Wine bottles ride in the flanks of a serving robot, in an open container on each side; we need 400 containers a year. Each should have separate places for three bottles of 75 mm diameter and 300 mm height, and carries up to 3.6 kg, which is three full bottles of 1.2 kg.

Datum: the robot's vertical axis and the ground. The container's flat underside rests on a seat that falls outward at 21 degrees. Its outer edge, extended to a sharp corner, lies at 344 mm radius, 118 mm up. From the middle of the underside, the seat's two M5 threads lie 55 mm inward and 38 mm to each side, and are screwed from inside.

The body's shoulder is an arc of 320 mm radius, from 332 mm out and 232 mm up to 173 mm out and 451 mm up. Inside it, the container's rim should end flush. The body's opening will be cut 3 mm clear of the container, which must be centred in it by eye. Expect wet bottles and knocks.

Dividers inside a deep box rule out forming from a single sheet, and 400 a year will carry one mould. So the bin is injection moulded in ABS with 3 mm walls and 1 degree of draft, or half a degree on the dividers. These thin from 2.9 mm at the foot to 1.2 mm at the top. The foot is nearly as thick as the wall, where about 60% is usual, so sink marks will show low on the outer face; a light grain in the mould makes them less plain.

Outside, the floor measures 202 × 264 mm. Two fins on the outer wall, 86 mm apart, make three places with about 8 mm of play for a 75 mm bottle. They reach 95 mm up, enough to keep bottles apart, and run 80 mm inward at the foot and 58 mm at the top, so the inner half stays open for a hand and a cloth. The floor's edge is rounded by 13 mm inside for the same reason.

The outer rim is flat at 180 mm. Inside the body it follows the shoulder. The two screw holes are 8 mm for M5, so the bin can be shifted by 1.5 mm any way before it is tightened under thick washers.

The part in CadQuery (millimetres):

```python
"""Bin, drawn level: the origin is the middle of its underside, x runs outward down the seat and z square to the seat. The bell is the robot's body."""

import math
import cadquery as cq

BASE_R = 345
WAIST_Z = 473
DRAFT = 3  # on all formed shells
TRIM = 10  # a formed wall runs on this far past its rim before it is trimmed
BELL_Z, BELL_T = 98, 3.2
FLANGE_T = 3  # the bell's crown keeps nearly the sheet's gauge in forming, and is faced down to this
BELL = (BASE_R, BELL_Z, WAIST_Z + BELL_T - FLANGE_T, (None, (600, 8), (320, 50), (18, -58), (8, 87)))
BIN_AZ, BIN_TILT = 73, 21
BIN_EDGE_R, BIN_EDGE_Z = 344, 118  # where its floor and outer wall would meet
BIN_D, BIN_W, BIN_H, BIN_T = 202, 264, 180, 3
BIN_CORNER, BIN_HEEL, BIN_BLEND, BIN_DRAFT, BIN_BLANK = 32, 16, 10, 1, 260
BIN_SCREWS, BIN_HOLE = [(-55, -38), (-55, 38)], 8  # wide, so that the bin is centred in its opening before it is screwed down
DIVIDER_PITCH, DIVIDER_H, DIVIDER_TOP, DIVIDER_FOOT, DIVIDER_T, DIVIDER_DRAFT, DIVIDER_ROOT = 86, 95, 58, 80, 2.9, 0.5, 1  # three places for bottles


def sin(degrees):
    return math.sin(math.radians(degrees))


def cos(degrees):
    return math.cos(math.radians(degrees))


def tan(degrees):
    return math.tan(math.radians(degrees))


def polar(r, azimuth):
    return r * sin(azimuth), -r * cos(azimuth)


def slab(w, l, z0, z1):
    return cq.Workplane("XY", origin=(0, 0, z0)).box(w, l, z1 - z0, centered=(True, True, False))


def outline_of(shell):
    """A shell's straights and arcs as points (r, z)."""
    rim_r, rim_z, end_z, moves = shell

    def walk(free):
        heading, runs = 90 + DRAFT, []
        r, z = rim_r - TRIM * cos(heading), rim_z - TRIM * sin(heading)
        for k, move in enumerate(moves):
            if isinstance(move, tuple):
                arm, turn = math.copysign(move[0], move[1]), move[1]
                run = [(r + arm * (sin(heading + f * turn) - sin(heading)), z - arm * (cos(heading + f * turn) - cos(heading))) for f in (0, 0.5, 1)]
                heading += turn
            else:
                length = (move or free) + TRIM * (k == 0)
                run = [(r, z), (r + length * cos(heading), z + length * sin(heading))]
            r, z = run[-1]
            runs.append(run)
        return runs

    short, long = walk(0)[-1][-1][1], walk(1)[-1][-1][1]
    return walk((end_z - short) / (long - short))


def spun(shell):
    """All that lies inside a shell's face."""
    runs = outline_of(shell)
    first, last = runs[0][0], runs[-1][-1]
    profile = cq.Workplane("XZ").moveTo(*first)
    for run in runs:
        profile = profile.lineTo(*run[1]) if len(run) == 2 else profile.threePointArc(run[1], run[2])
    solid = profile.lineTo(0, last[1]).lineTo(0, first[1]).close().revolve(360, (0, 0, 0), (0, 1, 0))
    return solid.rotate((0, 0, 0), (0, 0, 1), 135)


def bin_plane():
    """The underside of a bin's floor; x runs outward and down."""
    out = cq.Vector(*polar(cos(BIN_TILT), BIN_AZ), -sin(BIN_TILT))
    axis = cq.Vector(*polar(sin(BIN_TILT), BIN_AZ), cos(BIN_TILT))
    return cq.Plane(cq.Vector(*polar(BIN_EDGE_R, BIN_AZ), BIN_EDGE_Z) - out * (BIN_D / 2), out, axis)


def bin_body(inset=0):
    grown = 2 * (inset * tan(BIN_DRAFT) - inset)
    floor = cq.Sketch().rect(BIN_D + grown, BIN_W + grown).vertices().fillet(BIN_CORNER + grown / 2)
    return (
        cq.Workplane("XY", origin=(0, 0, inset))
        .placeSketch(floor)
        .extrude(BIN_BLANK - inset, taper=-BIN_DRAFT)
        .faces("<Z")
        .edges()
        .fillet(BIN_HEEL - inset)
    )


def above_bin(margin=20, top=BIN_BLANK + 10):
    """The air over a bin's rim, which is flat outside the bell and flush with the shoulder inside it."""
    bell = spun(BELL).val().moved(cq.Location(bin_plane()).inverse)
    return (
        slab(BIN_D + 200, BIN_W + 200, BIN_H, BIN_BLANK + 20)
        .cut(cq.Workplane(obj=bell))
        .faces("<Z")
        .edges("not %LINE")
        .fillet(BIN_BLEND)
        .intersect(slab(BIN_D + 2 * margin, BIN_W + 2 * margin, BIN_H - 1, top))
    )


def bin_dividers():
    """Two fins on the outer wall, well below the rim, which keep the bottles upright and apart"""
    wall, root, tip = BIN_D / 2 - BIN_T, DIVIDER_T / 2, DIVIDER_T / 2 - DIVIDER_H * tan(DIVIDER_DRAFT)
    fin = (
        cq.Workplane("YZ")
        .polyline([(-root, 0), (root, 0), (tip, DIVIDER_H), (-tip, DIVIDER_H)])
        .close()
        .extrude(BIN_D)
    )
    side = (
        cq.Workplane("XZ")
        .polyline([(wall - DIVIDER_FOOT, 0), (BIN_D, 0), (BIN_D, DIVIDER_H), (wall - DIVIDER_TOP, DIVIDER_H)])
        .close()
        .extrude(BIN_W, both=True)
        .faces(">Z")
        .edges("<X")
        .fillet(12)
    )
    return (
        fin.translate((0, -DIVIDER_PITCH / 2, 0))
        .union(fin.translate((0, DIVIDER_PITCH / 2, 0)))
        .intersect(side)
        .intersect(bin_body(BIN_T / 2))
    )


def at_divider_root(edge):
    """Whether an edge is where a fin meets the floor, the heel or the outer wall."""
    c = edge.Center()
    return abs(abs(c.y) - DIVIDER_PITCH / 2) < DIVIDER_T and (c.z < BIN_HEEL or c.x > BIN_D / 2 - BIN_HEEL)


def make_bin():
    screws = cq.Workplane("XY").pushPoints(BIN_SCREWS).circle(BIN_HOLE / 2).extrude(BIN_T)
    return (
        bin_body()
        .cut(bin_body(BIN_T))
        .cut(above_bin())
        .union(bin_dividers())
        .edges()
        .filter(at_divider_root)
        .fillet(DIVIDER_ROOT)
        .cut(screws)
    )


result = make_bin()
```
